Two joints of a small servo housing must keep out dust and splashes. Both have the same gland, save at a notch for the lead in one of them, and one seal is needed for each: 200,000 a year.

- The case has a lip 38.2 × 18.2 mm with R0.9 corners, 1.5 mm high. A flat shoulder 0.9 mm wide runs round its foot.
- The cover's skirt stops 0.45 mm above the shoulder. A bevel inside the skirt runs from 0.8 mm high at 0.1 mm from the lip to 0.45 mm high at 0.7 mm from it.
- The cover seats hard on the lip, so the gland's size is fixed.
- At one end of one joint the skirt has a notch 5.2 mm wide for the lead. There a rubber foot of the lead's grommet presses on the seal instead, flat and 0.63 mm above the shoulder.
- The seal must stay on the lip by itself while wires and cover are fitted.
- Four 2 mm screws close the housing, so the closing force must be low.

The gland is a wedge between lip, shoulder and bevel. The largest circle that fits in it is 0.63 mm across. A round cord of 0.8 mm is thus squeezed by 0.17 / 0.8 = 21%, and soft silicone keeps the force on the small screws low. Under the grommet's foot the cord has rubber above it, which yields too. The notch allows for that: it leaves 4 mm above the shoulder for 3.57 mm of grommet and 0.8 mm of cord, so the two share a squeeze of 0.37 mm. The cord gets its 0.17 mm if the grommet yields 0.2 mm; a softer grommet would leave it less.

The cord is moulded as a closed frame, since a cut length would have a joint that could leak. Its centreline measures 38.83 × 18.83 mm, so the free inside is 38.03 × 18.03 mm. That is 0.17 mm smaller than the lip each way, and the frame clings to it during assembly.

The mould parts at half the cord's height. Flash then lies on the inner and outer sides, away from the bands that seal on the shoulder and the bevel.

CAD program (FreeCAD, mm):

```python
"""Gasket. A frame of round cord that clings round the outside of a lip, on the case's shoulder"""

import FreeCAD as App
import Part
from FreeCAD import Vector

LENGTH, WIDTH, CORNER_R = 40, 20, 1.8
LIP_IN = 0.9
GASKET_T = 0.8
GASKET_SEAT = 0.63


def lip_outline(less=0):
    x = (LENGTH - 2 * LIP_IN - less) / 2
    y = (WIDTH - 2 * LIP_IN - less) / 2
    r = CORNER_R - LIP_IN - less / 2
    up = Vector(0, 0, 1)
    return Part.Wire([
        Part.makeLine(Vector(-x + r, -y, 0), Vector(x - r, -y, 0)),
        Part.makeCircle(r, Vector(x - r, -y + r, 0), up, 270, 360),
        Part.makeLine(Vector(x, -y + r, 0), Vector(x, y - r, 0)),
        Part.makeCircle(r, Vector(x - r, y - r, 0), up, 0, 90),
        Part.makeLine(Vector(x - r, y, 0), Vector(-x + r, y, 0)),
        Part.makeCircle(r, Vector(-x + r, y - r, 0), up, 90, 180),
        Part.makeLine(Vector(-x, y - r, 0), Vector(-x, -y + r, 0)),
        Part.makeCircle(r, Vector(-x + r, -y + r, 0), up, 180, 270),
    ])


path = lip_outline(-GASKET_SEAT)
start = path.Edges[0]
cord = Part.Wire(Part.makeCircle(GASKET_T / 2, start.valueAt(start.FirstParameter), start.tangentAt(start.FirstParameter)))
gasket = path.makePipeShell([cord], True, False)

result = gasket
Part.show(result)
```
